A small lunar rover carries each wheel drive in a thin nylon side wall. This part sits inside the wall and takes the drive's screws. Positions are from the axle's axis and the wall's inner face.

- Four M2.5 screws, on a 21 mm square about the axis, come through the wall and reach 3.5 mm past its inner face.
- The drive's round barrel, 24 mm across, passes through the middle.
- The part drops from above into a slot in the nylon, 30.5 mm wide and 4.5 mm deep, with its floor 15.25 mm below the axis, and must stay there without turning when the drive is out.
- A hard landing pulls the two most loaded screws with about 170 N each.
- Drives are removed and refitted in service.
- Twelve a year.

Threads in thin nylon would creep and wear, so the screws need metal behind the wall. One plate with all four threads can't turn and needs no spanner inside the body.

I laser-cut it from 4 mm aluminium 6061-T6, then drill and tap it in a jig. All 3.5 mm of screw that pass the wall find thread, and the plate keeps 0.5 mm play in the depth of its slot.

The outline is 30 mm square, which leaves 0.5 mm in the slot's width: loose enough to drop in, too tight to turn. The bore is 24.6 mm, 0.3 mm clear of the barrel all round. It can't grow much, as only 1.3 mm of metal is left between it and each thread. The corners are rounded by 3 mm.

The model, in FreeCAD:

```python
"""Backing plate."""

import FreeCAD as App
import Part
from FreeCAD import Vector

FLANGE_R = 3
FLANGE_HOLES = 21
BACKING_W, BACKING_T, BACKING_BORE = 30, 4, 24.6


def grid_of(wide, long):
    return [(sx * wide / 2, sy * long / 2) for sx, sy in ((1, 1), (-1, 1), (-1, -1), (1, -1))]


DRIVE_HOLES = grid_of(FLANGE_HOLES, FLANGE_HOLES)

plate = Part.makeBox(BACKING_W, BACKING_W, BACKING_T,
                     Vector(-BACKING_W / 2, -BACKING_W / 2, -BACKING_T))
corners = [e for e in plate.Edges if e.BoundBox.ZLength > BACKING_T / 2]
plate = plate.makeFillet(FLANGE_R, corners)

holes = [Part.makeCylinder(BACKING_BORE / 2, BACKING_T, Vector(0, 0, -BACKING_T))]
for x, y in DRIVE_HOLES:
    holes.append(Part.makeCylinder(2.5 / 2, BACKING_T, Vector(x, y, -BACKING_T)))

result = plate.cut(holes)
Part.show(result)
```
